- Outer half of a mecanum wheel, 30.3 mm in rolling radius, for an indoor car. Datum: wheel's middle, z outward.
- Nine rollers, 40° apart. The first crosses (24.4, 0, 0) along (0, 0.71, 0.71). Each is 11.8 mm across at its middle, 8.8 at its ends, 26.2 long, on a loose pin 1.6 × 32.
- Pins must stand by themselves until the inner half closes over them.
- Inner half: stops at z = 2.3; five 2.2 mm tapping screws at radius 14, the first on +x, enter at z = −3.5; skirt bore radius 16.4; clocking hole 2.75 mm at (−9, 0).
- Pushed-in cap, 28.4 mm across; its 6.9 mm foot rests at z = 4.4, with a 2.2 mm screw through it.
- Load: 10 N on one pin end, 3.7 N along a roller.
- Under load the floor comes within radius 29.45.
- 40,000 a year.

Nine slanted seats, bosses and a recess in one piece call for moulding; ABS holds its size and takes tapping screws.

Nine lobes reach between the rollers to radius 29.2, inside the floor's limit. Each has a slot for a pin end, 1.66 mm wide and open toward the inner half, so the mould can draw it along the axle. Its walls flare by 12° to catch the pin. Two pairs of ribs, each 0.045 mm tight, grip the pin until the halves close. With 10 N on 1.6 × 2.75 mm of seat, the pressure is 2.3 MPa.

Pockets core out the lobes from behind, and the floor is 1.3 mm thick, to avoid sink marks and long cooling.

Five bosses reach down to z = −3.5 and centre in the skirt. Their 1.8 mm holes are 8 mm deep. A 2.6 mm peg clocks the halves before the pins meet their seats. The cap's recess widens from 28.4 to 28.8 mm, for draft and an easy start.

The part in FreeCAD (millimetres):

```python
"""Outer hub right."""

import math
import FreeCAD as App
import Part
from FreeCAD import Vector

WHEEL_R = 30.3
DRAFT, FINE_DRAFT = 1, 0.55  # on walls; in bores and sockets
LEAD_IN = 0.3
RIB_R, CRUSH = 0.6, 0.045  # crush ribs of the pushed-on fits: radius, and how far each stands into its mate
ROLLERS, ROLLER_ANGLE = 9, 45
ROLLER_D = 11.8
ROLLER_END_D = 8.8
ROLLER_AT = WHEEL_R - ROLLER_D / 2
CORE_L = 26.2
ROLLER_PIN_D = 1.6
ROLLER_PIN_L = 32
PIN_SEAT_W, PIN_FUNNEL = ROLLER_PIN_D + 0.06, 12  # its slot, and the angle by which the walls flare to catch it
PIN_RIBS = (14.3, 15.4)  # from the pin's middle: crush ribs that hold it in the outer half
ROLLER_GAP = 0.7  # round the tread
LOBE_FACE = CORE_L / 2 + 0.15
HUB_HALF, CREST_R = 15.3, 18.7
HUB_PARTING = 10
LOBE_ROWS = {
    6.0: [(10, 22.6), (13, 23.8), (15.5, 25.6), (18.5, 26.6), (22, 27.1), (26, 27.2), (30, 26.6), (35, 24.9), (40, 23.3), (46, 22.6)],
    7.2: [(10, 23.4), (12.8, 24.7), (15.2, 26.5), (18.2, 27.5), (22, 27.8), (26, 27.6), (30, 26.9), (35, 25.4), (40, 24.1), (46, 23.4)],
    8.4: [(10, 24.1), (12.5, 25.5), (14.5, 27.5), (17.7, 28.5), (21.7, 28.7), (26, 28.5), (30, 27.5), (35, 26.0), (40, 24.9), (46, 24.1)],
    10.0: [(10, 24.5), (12.3, 26.0), (14, 28.0), (17.3, 29.0), (21.7, 29.2), (26, 29.0), (30, 28.3), (35, 26.8), (40, 25.5), (46, 24.7)],
    11.5: [(10.5, 24.2), (13, 25.6), (14.4, 27.6), (17.5, 28.6), (21.8, 28.9), (26, 28.7), (30, 27.9), (34.5, 26.1), (39.5, 24.8), (46, 24.2)],
    12.8: [(11.5, 23.3), (14.5, 24.4), (15.6, 26.3), (18.4, 27.6), (22.5, 28.1), (26.7, 27.7), (30.7, 26.5), (34.3, 24.6), (39, 23.4), (46, 23.2)],
    13.8: [(12.5, 22.1), (16.6, 23.0), (17.8, 24.9), (20.2, 26.3), (23.8, 26.8), (27.7, 26.2), (31.2, 24.8), (34.2, 22.9), (39, 22.1), (46, 22.0)],
    14.5: [(13, 20.9), (18.6, 21.4), (20.4, 23.1), (22.5, 24.5), (25.4, 25.0), (28.6, 24.4), (31.4, 22.9), (34.2, 21.4), (39.5, 20.9), (46, 20.9)],
    14.95: [(13.5, 19.9), (18.5, 20.0), (22, 20.5), (24.6, 21.1), (27.2, 21.3), (29.8, 21.0), (32.5, 20.4), (36, 20.0), (41, 19.9), (47, 19.9)],
    HUB_HALF: [(14 + 4 * k, CREST_R) for k in range(10)],
}
HUB_WALL = 1.3
CAP_D, DISH_Z, OUTER_FLOOR = 28.4, 13.8, 3.6
CAP_SEAT = (CAP_D / 2, CAP_D / 2 + 0.2)  # radius of the cap's recess at its floor and at its mouth
CUP_RIB = (1.6, 0.9, 1.5)  # on the cup that takes the cap's foot
DRUM_R = 15.7
CORING = (19.4, 12.8, 21.8)  # groove behind the lobes: radius and height of its floor, radius of its mouth
LOBE_POCKET = (21.5, 32.5, 4.8, 12)  # cores each lobe out: radius, angle, diameter, height of its floor
POCKET_MOUTH = (21, 18, 3.9, 9.8)  # opens the pocket toward the roller: radius, angle, width, height of its floor
HUB_SCREWS = 5
HUB_SCREW_R = 14
HUB_JOINT = 3.5
HUB_PEG = (9, 2.6, -3)  # radius, diameter, end; it clocks the halves before the pins reach their seats
CAP_FOOT = 4.4
SIDES = (-1, 1)
ORIGIN, Z_AXIS = Vector(0, 0, 0), Vector(0, 0, 1)


def lean(height, degrees=DRAFT):
    return height * math.tan(math.radians(degrees))


def polar(r, degrees):
    return r * math.cos(math.radians(degrees)), r * math.sin(math.radians(degrees))


def polygon(points):
    return Part.makePolygon(points + points[:1])


def turned(points):
    """Revolves a section of (radius, z) about the z axis."""
    section = polygon([Vector(r, 0, z) for r, z in points])
    return Part.Face(section).revolve(ORIGIN, Z_AXIS, 360)


def post(places, d, start, end, draft=DRAFT):
    """Round bosses or cored holes along z, d across at start and narrowing toward end.

    Places are (radius, angle); the seam points away from the z axis, or toward it if the radius is negative.
    """
    height = abs(end - start)
    radii = (d / 2, d / 2 - lean(height, draft))[::1 if end > start else -1]
    posts = []
    for r, angle in places:
        base = Vector(r, 0, min(start, end))
        if draft:
            shape = Part.makeCone(*radii, height, base)
        else:
            shape = Part.makeCylinder(d / 2, height, base)
        posts.append(shape.rotated(ORIGIN, Z_AXIS, angle))
    return posts


def round_rollers(shape):
    return [shape.rotated(ORIGIN, Z_AXIS, k * 360 / ROLLERS) for k in range(ROLLERS)]


CENTRE = [(0, 0)]
ROLLER_PLACE = App.Placement(Vector(ROLLER_AT, 0, 0), App.Rotation(Vector(1, 0, 0), ROLLER_ANGLE - 90))  # its y points away from the lobe's face


def at_roller(x, y, z):
    return ROLLER_PLACE.multVec(Vector(x, y, z))


def contour(z):
    points = [Vector(*polar(r, a + k * 360 / ROLLERS), z) for k in range(ROLLERS) for a, r in LOBE_ROWS[z]]
    curve = Part.BSplineCurve()
    curve.interpolate(Points=points, PeriodicFlag=True, Parameters=[float(i) for i in range(len(points) + 1)])
    return Part.Wire([curve.toShape()])


def lobe_skins():
    """The nine-lobed body below and above its widest contour."""
    return [Part.makeLoft([contour(z) for z in LOBE_ROWS if s * (z - HUB_PARTING) >= 0], True, False, False, 8) for s in SIDES]


def roller_room():
    """Room for one roller's end and its pin, open toward the other half; the closed halves hold the pin between their sockets' far walls."""
    far, half, end = 14, PIN_SEAT_W / 2, ROLLER_PIN_L / 2 + 0.15
    sections = []
    for s, r in ((-3, ROLLER_D / 2 + 0.1), (4.5, ROLLER_D / 2), (LOBE_FACE, ROLLER_END_D / 2)):
        r += ROLLER_GAP
        corner = Part.Arc(at_roller(-r, 0, s), at_roller(*polar(r, 225), s), at_roller(0, -r, s)).toShape()
        sides = Part.makePolygon([at_roller(x, y, s) for x, y in ((0, -r), (far, -r), (far, far), (-r, far), (-r, 0))])
        sections.append(Part.Wire([corner] + sides.Edges))
    room = Part.makeLoft(sections, True, True)

    s = LOBE_FACE - 1
    seat = Part.Arc(at_roller(-half, 0, s), at_roller(0, -half, s), at_roller(half, 0, s)).toShape()
    side = [(half, 0), (half, half), (half + lean(6, PIN_FUNNEL), half + 6)]
    walls = Part.makePolygon([at_roller(x, y, s) for x, y in side + [(-x, y) for x, y in side[::-1]]])
    along = ROLLER_PLACE.Rotation.multVec(Z_AXIS)
    socket = Part.Face(Part.Wire([seat] + walls.Edges)).extrude(along * (end - s))
    # the far wall stands upright behind the pin's tip, and flares toward the mouth
    _, y, z = at_roller(0, half, end)
    wall = [(y, z + 3), (y, z - 1), (y + lean(5, PIN_FUNNEL), z - 6), (y + 8, z - 6), (y + 8, z + 3)]
    wall = Part.Face(polygon([Vector(0, *p) for p in wall]))
    socket = socket.cut(wall.extrude(Vector(WHEEL_R, 0, 0))).fuse(room)

    to_local = ROLLER_PLACE.inverse()
    mouth = []
    for e in socket.Edges:
        ends = [to_local.multVec(v.Point) for v in e.Vertexes]
        if all(abs(p.z - LOBE_FACE) < 1e-4 and abs(p.x) < half + 2 for p in ends):
            mouth.append(e)
    return socket.makeChamfer(LEAD_IN, mouth)


HUB_BOSSES = [(HUB_SCREW_R, k * 360 / HUB_SCREWS) for k in range(HUB_SCREWS)]
LOBE_POCKETS = [(-LOBE_POCKET[0], LOBE_POCKET[1] + 180 + k * 360 / ROLLERS) for k in range(ROLLERS)]
HUB_PEGS = [(HUB_PEG[0], 180)]
HUB_MEET = OUTER_FLOOR - HUB_WALL  # the outer half's floor lies on the inner half's sleeve


def slot(start, end, r, z):
    """Outline of a slot between two centres, r its half width."""
    a, b = Vector(*start, z), Vector(*end, z)
    u = (b - a).normalize() * r
    n = Vector(-u.y, u.x, 0)
    return Part.Wire([
        Part.makeLine(a - n, b - n),
        Part.Arc(b - n, b + u, b + n).toShape(),
        Part.makeLine(b + n, a + n),
        Part.Arc(a + n, a - u, a - n).toShape(),
    ])


def lobed_ring():
    below, above = lobe_skins()
    ring = below.fuse(above)
    ring = ring.cut(round_rollers(roller_room()))
    ring = ring.cut(post(LOBE_POCKETS, LOBE_POCKET[2], 5, LOBE_POCKET[3], 3))
    pocket, mouth = polar(*LOBE_POCKET[:2]), polar(*POCKET_MOUTH[:2])
    half, top = POCKET_MOUTH[2] / 2, POCKET_MOUTH[3]
    opening = Part.makeLoft([slot(pocket, mouth, half, 5), slot(pocket, mouth, half - lean(top - 5, 3), top)], True, True)
    return ring.cut(round_rollers(opening))


def coring(inside):
    top_r, top, mouth = CORING
    return [(inside, 5), (mouth, 5), (top_r + 0.4, top - 0.8), (top_r - 0.3, top), (inside + 0.15, top)]


def outer_hub():
    hub = lobed_ring()
    # two pairs of ribs grip each pin, so that the rollers stand in this half until the other is on
    ribs = []
    for s in PIN_RIBS:
        x, y, z = at_roller(0, 0, s)
        places = []
        for side in SIDES:
            rib_x = x + side * (ROLLER_PIN_D / 2 - CRUSH + RIB_R)
            angle = math.degrees(math.atan2(side * y, side * rib_x))
            places += [(side * math.hypot(rib_x, y), angle + k * 360 / ROLLERS) for k in range(ROLLERS)]
        ribs += post(places, 2 * RIB_R, z + 1, z - 0.5, draft=0)
    hub = hub.fuse(ribs)
    # the groove's seam runs through a lobe's pocket
    hub = hub.cut(turned(coring(DRUM_R)).rotated(ORIGIN, Z_AXIS, LOBE_POCKET[1]))
    drum = turned([(0, HUB_MEET), (DRUM_R - 0.05, HUB_MEET), (DRUM_R + 0.2, CORING[1] + 0.5), (0, CORING[1] + 0.5)])
    hub = hub.fuse(drum)
    hub = hub.fuse(post(HUB_BOSSES, 4.9, CORING[1] + 0.1, -HUB_JOINT, draft=FINE_DRAFT))
    # dished face and the cap's recess
    rim, crest = Vector(CAP_SEAT[1], 0, DISH_Z), Vector(CREST_R - 0.5, 0, HUB_HALF + 0.02)
    dish = Part.Arc(rim, Vector(16, 0, HUB_HALF - 0.6), crest).toShape()
    recess = Part.makePolygon([crest, Vector(0, 0, HUB_HALF + 0.02), Vector(0, 0, OUTER_FLOOR), Vector(CAP_SEAT[0], 0, OUTER_FLOOR), rim])
    hub = hub.cut(Part.Face(Part.Wire([dish] + recess.Edges)).revolve(ORIGIN, Z_AXIS, 360))
    cup = turned([(0, OUTER_FLOOR), (4.9, OUTER_FLOOR), (4.85, 5.4), (3.8, 5.4), (3.6, CAP_FOOT), (0, CAP_FOOT)])
    cup_rib = Part.makeBox(*CUP_RIB, Vector(-4.5 - CUP_RIB[0], -CUP_RIB[1] / 2, OUTER_FLOOR))
    hub = hub.fuse([cup, cup_rib])
    hub = hub.cut(post(CENTRE, 3.3, HUB_MEET, CAP_FOOT, 0))
    hub = hub.fuse(post(HUB_BOSSES, 4.4, OUTER_FLOOR, 5.7, draft=2))
    hub = hub.cut(post(HUB_BOSSES, 1.8, -HUB_JOINT, 4.5, FINE_DRAFT))
    hub = hub.fuse(post(HUB_PEGS, HUB_PEG[1], HUB_MEET, HUB_PEG[2], draft=FINE_DRAFT))
    hub = hub.removeSplitter()
    ends = [e for e in hub.Edges if e.BoundBox.ZMax < HUB_PEG[2] + 0.1]
    return hub.makeChamfer(LEAD_IN, ends)


result = outer_hub()
Part.show(result)
```
